The front axle of a robotic mower hangs on one horizontal shaft, which turns ±8° and slides 12 mm in the body. The leads of the axle's sensors and charging contacts run through it. Distances run rearward from the face in the axle beam that the shaft butts against.

- Beam: a bed for 22 mm. A clamp bar, 16 mm wide, sits 15 mm back and 8.5 mm above the axis.
- A thrust washer of 19 mm bore, 3 mm thick, has its front face 42 mm back.
- Two plain bushes of 18 mm, 57 to 177 mm back.
- A stop arm, 4 mm thick, starts 177 mm back. It must not turn on the shaft, and is held by a lock washer and a thin M16 × 1 nut.
- Plugs up to 11 mm across pass through. A rubber bung, 15 mm across and 5.5 mm long, seals the front end.
- Hits of 150 N, 165 mm off the axis; 5 N m of torque.
- Rain. 4,000 a year.

It must slide in bushes for years in the wet, so it is stainless, and 303 because nearly all of it is turned and drilled.

The plugs ask for a bore of 12 mm, which leaves a 3 mm wall in the 18 mm journal. A hit of 150 N at 165 mm bends it with 25 N m; on a section modulus of 460 mm³ that is 54 MPa.

The front 42 mm are 22 mm thick. That makes the shoulder for the thrust washer and gives room for the clamp's flat, which still leaves 2.5 mm over the bore. The flat starts 1.4 mm behind the bung's 15 mm seat; if they overlapped, only 1 mm of wall would be left between them.

At the rear, two flats 14.5 mm apart key the stop arm, and the M16 × 1 thread follows. The flats run out over the thread, so that the arm slides on from the end. The wall there is only 1.25 mm, the thinnest place, but it carries just the arm's torque and the nut. The whole shaft is 187.5 mm long.

CAD program (OpenSCAD, mm):

```openscad
// Pivot shaft. Hollow, along z, with a seat for the cable bung, a flat for the beam's clamp and two for the stop arm.
// z runs rearward and -y points up; the front face, from which the brief measures, is at z = -433.

$fn = 96;

shaft_d = 18;
shaft_head_d = 22;
shaft_bore = 12;
shaft_front = -433;
shaft_shoulder = -391;
shaft_rear = -245.5;
bung_d = 15;
bung_length = 5.5;
sleeve_rear = -257;
arm_y = sleeve_rear + 1;
arm_t = 4;
clamp_w = 16;
beam_clamp_y = -418;
shaft_flat = 8.5;
arm_flat = 7.25;

shaft_thread_d = 16;
shaft_step = arm_y + arm_t - 0.3;

r = shaft_d / 2 - 0.02;
head = shaft_head_d / 2;
bore = shaft_bore / 2;
end = shaft_thread_d / 2;
bung = bung_d / 2;

module flat_for_clamp(y, height) {
    translate([-20, -height - 10, y - clamp_w / 2 - 0.1])
        cube([40, 10, clamp_w + 0.2]);
}

difference() {
    // A half section to revolve about z; corners are [r, z].
    rotate_extrude()
        polygon([
            [bore, shaft_front + bung_length],
            [bung, shaft_front + bung_length],
            [bung, shaft_front + 0.5],
            [bung + 0.5, shaft_front],
            [head - 0.6, shaft_front],
            [head, shaft_front + 0.6],
            [head, shaft_shoulder],
            [r, shaft_shoulder],
            [r, shaft_step - 0.4],
            [r - 0.4, shaft_step],
            [end, shaft_step],
            [end, shaft_rear - 0.8],
            [end - 0.8, shaft_rear],
            [bore + 0.4, shaft_rear],
            [bore, shaft_rear - 0.4]
        ]);

    flat_for_clamp(beam_clamp_y, shaft_flat);

    for (a = [0, 180])
        rotate([0, 0, a])
            translate([-20, arm_flat, arm_y])
                cube([40, 10, 20]);
}
```
